The hose of a pool cleaner turns on a swivel, and this part keeps the swivel in its coupling. A user lifts the flooded cleaner by the hose, which pulls outward with 30 N.

Datum: a stop face on the PP coupling, radius 22.7 mm, facing the hose. From there a land of radius 22.25 mm runs 2.2 mm, then the coupling continues at 22 mm to 4.1 mm. On its end lie a washer, the swivel's flange and a second washer, 21.9 mm in radius at most; they are 4.4 mm thick together and need 0.4 mm of end play, so the stack ends at 8.9 mm. The swivel's neck, radius 19.7 mm, passes out through the part and must spin freely. The hose cuff starts at 23.9 mm. Below the stop, a hand-turned ring with a bore of radius 23.2 mm ends at −0.7 mm and must not slip off.

Grit must not settle at the washers. The joint is never reopened. Chlorine, sun; 60,000 a year.

Since the joint is never reopened and both sides are round, spin welding can close it in one short operation. That calls for PP, like the coupling, and UV-stabilised, since plain PP turns brittle in the sun.

The bore has radius 22.1 mm and overlaps the 22.25 mm land by 0.15 mm a side. That melts over 2.2 mm of length, some 300 mm², so 30 N loads the weld at 0.1 MPa. An inner step lands on the stop face, which sets the height and so the washers' play.

The roof is 2 mm thick and lies on the upper washer. The pull acts only 1.2 mm in from the wall, so bending there is about 0.4 MPa. Its eye leaves 0.5 mm round the swivel's neck.

The lower rim reaches 0.5 mm below the stop to radius 24.65 mm. It overlaps the hand-turned ring with 0.2 mm of play and keeps it on.

A small window, 3.5 × 1.8 mm, lets pool water in to rinse the washers. It needs the mould's only slide.

The part in FreeCAD (millimetres):

```python
"""Swivel cap. z = 0 is its lower rim, 0.5 mm below the coupling's stop face, and z rises toward the hose.

Names in _Z, COUPLING_STEP and COUPLING_H count from the coupling's far end instead.
"""

import math

import FreeCAD as App
import Part
from FreeCAD import Vector

DRAFT = 1
PLAY = 0.2
COUPLING_STEP = 25.8
COUPLING_TOP_R = 22
COUPLING_H = 32.8
DIAL_Z = 17
SLEEVE_H = 11
CORD_GROOVE = 1.9
CAP_R = 24.5
CAP_T = 2
CAP_STEP = 4
FLUSH_W = 3.5
FLUSH_H = 1.8
CAP_STOP_R = 22.7
CAP_STOP_T = 1
WASHER_T = 1.2
END_FLOAT = 0.2
SWIVEL_GAP = 0.5
SWIVEL_R = 19.7
SWIVEL_FLANGE_T = 2
SWIVEL_Z = COUPLING_H + WASHER_T + END_FLOAT
UPPER_WASHER_Z = SWIVEL_Z + SWIVEL_FLANGE_T + END_FLOAT
CAP_Z = DIAL_Z + SLEEVE_H + PLAY
CAP_H = UPPER_WASHER_Z + WASHER_T + CAP_T - CAP_Z
CAP_STOP_Z = COUPLING_STEP + CORD_GROOVE + CAP_STOP_T


def section(points):
    """A face in the XZ plane through the corners given."""
    corners = [Vector(x, 0, z) for x, z in points]
    return Part.Face(Part.makePolygon(corners + corners[:1]))


def tapered_bar(start, width, height, length, taper=DRAFT):
    """A bar along +x that widens as it goes: what a window's steel fills."""
    grow = length * math.tan(math.radians(taper))
    wires = []
    for x, offset in ((0, 0), (length, grow)):
        y, z = width / 2 + offset, height / 2 + offset
        corners = [start + Vector(x, *p) for p in ((-y, -z), (y, -z), (y, z), (-y, z))]
        wires.append(Part.makePolygon(corners + corners[:1]))
    return Part.makeLoft(wires, True, True)


def flush_port(length=6):
    """A small window through which the pool's water rinses the swivel's washers."""
    return tapered_bar(Vector(COUPLING_TOP_R - 1, 0, CAP_STEP + 0.8 + FLUSH_H / 2), FLUSH_W, FLUSH_H, length)


def cap_without_port():
    bore, roof, eye, stop = COUPLING_TOP_R + 0.1, CAP_H - CAP_T, SWIVEL_R + SWIVEL_GAP, CAP_STOP_Z - CAP_Z
    top_r = CAP_R - 0.25
    profile = section([(CAP_STOP_R + 0.4, 0), (CAP_R + 0.15, 0), (CAP_R + 0.1, CAP_STEP), (CAP_R - 0.15, CAP_STEP),
                       (top_r, CAP_H), (eye + 0.05, CAP_H), (eye, roof + 0.3), (eye + 0.3, roof),
                       (bore - 0.08, roof), (bore + 0.01, stop + 0.2), (bore + 0.2, stop), (CAP_STOP_R + 0.3, stop)])
    cap = profile.revolve(Vector(0, 0, 0), Vector(0, 0, 1), 360)
    top_edge = [e for e in cap.Edges
                if isinstance(e.Curve, Part.Circle)
                and abs(e.Curve.Radius - top_r) < 1e-4
                and abs(e.Curve.Center.z - CAP_H) < 1e-4]
    return cap.makeFillet(1.8, top_edge)


result = cap_without_port().cut(flush_port())
Part.show(result)
```
